This shaft takes a small motor's torque, at most 0.066 N m at 3,600 rpm, out through two rubber lip seals to a propeller in sandy sea water. All distances run from the motor's mounting face: the motor's own shaft is 3.175 mm thick and 13 mm long, with a flat 1.2 mm from its axis that begins at 5.5 mm, and its pilot ends at 4.5 mm; a bearing of 6 mm bore sits at 16 to 21 mm, the seals for a 6 mm shaft at 21 to 33 mm and a slinger at 33.5 to 41.5 mm, and the propeller's hub, of 5.3 mm bore, lies at 73 to 90 mm with a slot for a 2 mm cross pin at 75 mm and an M5 lock nut behind it. The housing round the motor end is 13.4 mm in bore, sea and thrust push the shaft inward with 26 N, and twelve are needed a year.

Salt water and rubbing lips ask for 316 stainless, turned, then ground and hard chromed where the seals run, since sand under a lip would score the bare steel.

The motor end is a 12 mm coupling, which turns with 0.7 mm of room in the housing. Its 3.2 mm bore, 8.5 mm deep, slips over the motor's shaft, and an M3 set screw at 9.5 mm bears on the flat. A short 8 mm shoulder meets the bearing's inner ring. From there the shaft is 5.97 mm, which leaves room for retaining compound; over 94 mm² of bond, 26 N is only 0.3 MPa.

Beyond the slinger it tapers to a 5 mm tip. Bearing and seals slide over the thread and the pin hole without touching them.

At the tip, 0.066 N m gives under 3 MPa of shear before the pin hole is counted, so handling and the M5 nut set the diameter, not torque.

The model, in CadQuery:

```python
"""Propeller shaft, along z toward the propeller; the motor's mounting face is at z = 37."""

import cadquery as cq

EDGE = 0.5  # lead-in chamfers
BOND_PLAY = 0.03  # on the diameter of bearing seats, for retaining compound
BEARING_BORE = 6
BEARING_Z = 53
SHAFT_D, SHAFT_END, SHAFT_SHOULDER = BEARING_BORE - BOND_PLAY, 137, 8  # hard chromed to this size where the seals run
TIP_D, TIP_Z, TIP_LEAD_IN = 5, 107, 2  # the seals pass the thread and the pin hole untouched
COUPLING_D, COUPLING_Z, COUPLING_BORE, COUPLING_DEPTH, SET_SCREW_Z = 12, (42, 52), 3.2, 8.5, 46.5
PIN_D = 2
PIN_Z = 112


def half_section(points):
    """The sketch that a turned piece is revolved from; points are (diameter, z)."""
    return cq.Workplane("XZ").polyline([(d / 2, z) for d, z in points]).close()


SHAFT_SIDE = [(TIP_D - 2 * EDGE, SHAFT_END), (TIP_D, SHAFT_END - EDGE), (TIP_D, TIP_Z), (SHAFT_D, TIP_Z - TIP_LEAD_IN), (SHAFT_D, BEARING_Z), (SHAFT_SHOULDER, BEARING_Z),
              (SHAFT_SHOULDER, COUPLING_Z[1]), (COUPLING_D, COUPLING_Z[1]), (COUPLING_D, COUPLING_Z[0])]

coupling_bore = cq.Workplane("XY", origin=(0, 0, COUPLING_Z[0])).circle(COUPLING_BORE / 2).extrude(COUPLING_DEPTH)
set_screw_hole = cq.Workplane("YZ", origin=(0, 0, SET_SCREW_Z)).circle(3 / 2).extrude(COUPLING_D / 2)
pin_hole = cq.Workplane("YZ", origin=(0, 0, PIN_Z)).circle(PIN_D / 2).extrude(TIP_D, both=True)

shaft = (
    half_section([(0, SHAFT_END), *SHAFT_SIDE, (0, COUPLING_Z[0])])
    .revolve(360, (0, 0), (0, 1))
    .cut(coupling_bore)
    .cut(set_screw_hole)
    .cut(pin_hole)
)

result = shaft
```
